- Covers the body-side half (toward -y) of a robot's lower forearm. The robot has two arms, mirror images.
- Datum: elbow axis at z = 0, forearm axis down along -z.
- Frame: a blade 8 mm thick in x, with its edges at y = ±13. Holes for 2.9 mm screws run through it along y at z = -160 and -204.
- A matching cover on the far side of the blade has bosses for these screws.
- Upper neighbour: a cuff about 76 × 79 mm that ends at z = -113; this cover turns against it.
- Front and rear: two narrow pods, 34 mm wide across y = 0, from z = -148 to -257.
- The wrist's axis is at z = -278, and the hand swings 45° each way.
- Seen from close by; handling loads only.
- 1,000 a year.

The frame's blade lies between the two covers, so one pair of screws can hold all three. They enter here, pass through the blade and bite into the bosses on the far side. No thread in the frame is needed.

The screws sit in two wells, 6.4 mm wide at the bottom, whose 2 mm floors rest on the blade's edge. They set the cover's distance from the frame, and they are all that shows.

It is a half shell with 2 mm walls, moulded in PC-ABS and painted. It tapers from 76 mm wide and 39 mm deep at the cuff to 56 by 25 mm at z = -258, which leaves 20 mm to the wrist's axis. At the cuff the gap is 0.6 mm by the long edges, and widens to 1.1 mm where the shell is deepest, as its end has 0.8° of draft. Both long edges are cut back to y = -17.6 below z = -147.4, to clear the pods by 0.6 mm.

The shell is symmetrical front to back, so one mould serves both arms.

CAD program (CadQuery, mm):

```python
"""Inner forearm cover."""

import math
import cadquery as cq

DRAFT, EDGE_DRAFT = math.tan(math.radians(1.5)), math.tan(math.radians(0.8))
THIN_WALL, SEAM = 2, 0.5
WELL_BORE, WELL_WALL, WELL_FLOOR, WELL_DRAFT = 6.4, 1.5, 2, math.tan(math.radians(1))
CLEARANCE = 3.4  # ISO 273, for 2.9 mm screws

BLADE = 13
# z, half width, crest, fullness
FOREARM_COVER = ((-258, 28, 25, 3.4), (-245, 31, 29, 3.4), (-200, 33, 32, 3), (-150, 36, 36, 2.6), (-113.6, 38, 39, 2.3))
SCREW_HEIGHTS = (-160, -204)


def running(steps):
    """The running total of steps, from 0."""
    run = [0]
    for step in steps:
        run.append(run[-1] + step)
    return run


def locate(run, s):
    """The span of run that holds s, and how far along it s lies."""
    k = min(max(sum(r <= s for r in run), 1), len(run) - 1) - 1
    return k, min(max((s - run[k]) / (run[k + 1] - run[k]), 0), 1)


def faired(rows, count=240):
    """Rows at fine, even steps on curves that pass through the given ones without overshooting."""
    steps = [math.hypot(b[0] - a[0], max(abs(v - u) for u, v in zip(a[1:3], b[1:3]))) for a, b in zip(rows, rows[1:])]
    rates = [[(v - u) / h for u, v in zip(a, b)] for a, b, h in zip(rows, rows[1:], steps)]
    slopes = [rates[0], *([2 * p * q / (p + q) if p * q > 0 else 0 for p, q in zip(a, b)] for a, b in zip(rates, rates[1:])), rates[-1]]
    run, out = running(steps), []
    for i in range(count + 1):
        k, t = locate(run, run[-1] * i / count)
        h = steps[k]
        out.append([(1 + 2 * t) * (1 - t) ** 2 * a + t * (1 - t) ** 2 * h * p + t * t * (3 - 2 * t) * b + t * t * (t - 1) * h * q
                    for a, b, p, q in zip(rows[k], rows[k + 1], slopes[k], slopes[k + 1])])
    return out


def inset(rows, wall):
    """The rows of the room inside a wall; it runs past both open ends."""
    fine = faired(rows)
    stations = [r[0] for r in fine]

    def size(t, column):
        k, f = locate(stations, t)
        return fine[k][column] + f * (fine[k + 1][column] - fine[k][column])

    ball = [(wall * math.cos(math.radians(a)), wall * math.sin(math.radians(a))) for a in range(0, 181, 10)]
    first, last = stations[0] - 1, stations[-1] + 1
    along = [first + (t - stations[0]) * (last - first) / (stations[-1] - stations[0]) for t in stations[::6]]
    return [(t, *(min(size(t + a, c) - b for a, b in ball) for c in (1, 2)), size(t, 3)) for t in along]


def arch(half, high, fullness, spans=10):
    """Points at even steps on half a superellipse that leans in by the draft."""
    turns = [k * math.pi / 400 for k in range(401)]
    rise = [math.sin(t) ** (2 / fullness) if 0 < k < 400 else 0 for k, t in enumerate(turns)]
    fine = [((half - DRAFT * high * r) * math.copysign(abs(math.cos(t)) ** (2 / fullness), math.cos(t)), high * r)
            for t, r in zip(turns, rise)]
    run, points = running(math.dist(a, b) for a, b in zip(fine, fine[1:])), []
    for k in range(spans + 1):
        i, f = locate(run, run[-1] * k / spans)
        points.append([a + (b - a) * f for a, b in zip(fine[i], fine[i + 1])])
    return points, run[-1] / spans


def skin(rows, wall=0, sections=12):
    """Half a limb, lofted through rows on its parting plane. With wall: the room inside."""
    past = 1 if wall else 0
    bottom, top = rows[0][0], rows[-1][0]
    rows, wires = [(z, half, crest - SEAM / 2, fullness) for z, half, crest, fullness in rows], []
    for z, half, high, fullness in faired(inset(rows, wall) if wall else rows, sections):
        flat, span = arch(half, high + past, fullness)
        lean = EDGE_DRAFT * (1 - 2 * (z - bottom) / (top - bottom))
        points = [cq.Vector(u, -SEAM / 2 - (v - past), z + lean * (v - past)) for u, v in flat]
        ways = [cq.Vector(-DRAFT, -s, s * lean) * span for s in (1, -1)]
        curve = cq.Edge.makeSpline(points, tangents=ways, parameters=list(range(len(points))), scale=False)
        wires.append(cq.Wire.assembleEdges([curve, cq.Edge.makeLine(points[-1], points[0])]))
    return cq.Workplane(obj=cq.Solid.makeLoft(wires))


def turned(profile, z):
    """A solid of revolution about a screw, through (radius, height above the seat of its head)."""
    return (
        cq.Workplane("XY", origin=(0, -BLADE - WELL_FLOOR, z))
        .polyline([(r, -h) for r, h in profile])
        .close()
        .revolve(360, (0, 0), (0, 1))
    )


outer = skin(FOREARM_COVER)
room = skin(FOREARM_COVER, THIN_WALL)

# posts around the screw wells stand in the room
post = WELL_BORE / 2 + WELL_WALL
for z in SCREW_HEIGHTS:
    room = room.cut(
        turned([(0, -WELL_FLOOR), (post, -WELL_FLOOR), (post + 130 * WELL_DRAFT, 130 - WELL_FLOOR), (0, 130 - WELL_FLOOR)], z),
        clean=False,
    )

cover = outer.cut(room, clean=False)

# screws that go in from outside
for z in SCREW_HEIGHTS:
    cover = cover.cut(
        turned([(0, -3), (CLEARANCE / 2, -3), (CLEARANCE / 2, 0), (WELL_BORE / 2, 0),
                (WELL_BORE / 2 + 130 * WELL_DRAFT, 130), (0, 130)], z),
        clean=False,
    )

# windows, open toward the rim
window = cq.Workplane("XY").box(40, 35.2, 132.6).edges("|X").fillet(8)
for side in (1, -1):
    cover = cover.cut(window.translate((side * 40, 0, -213.7)), clean=False)

result = cover
```
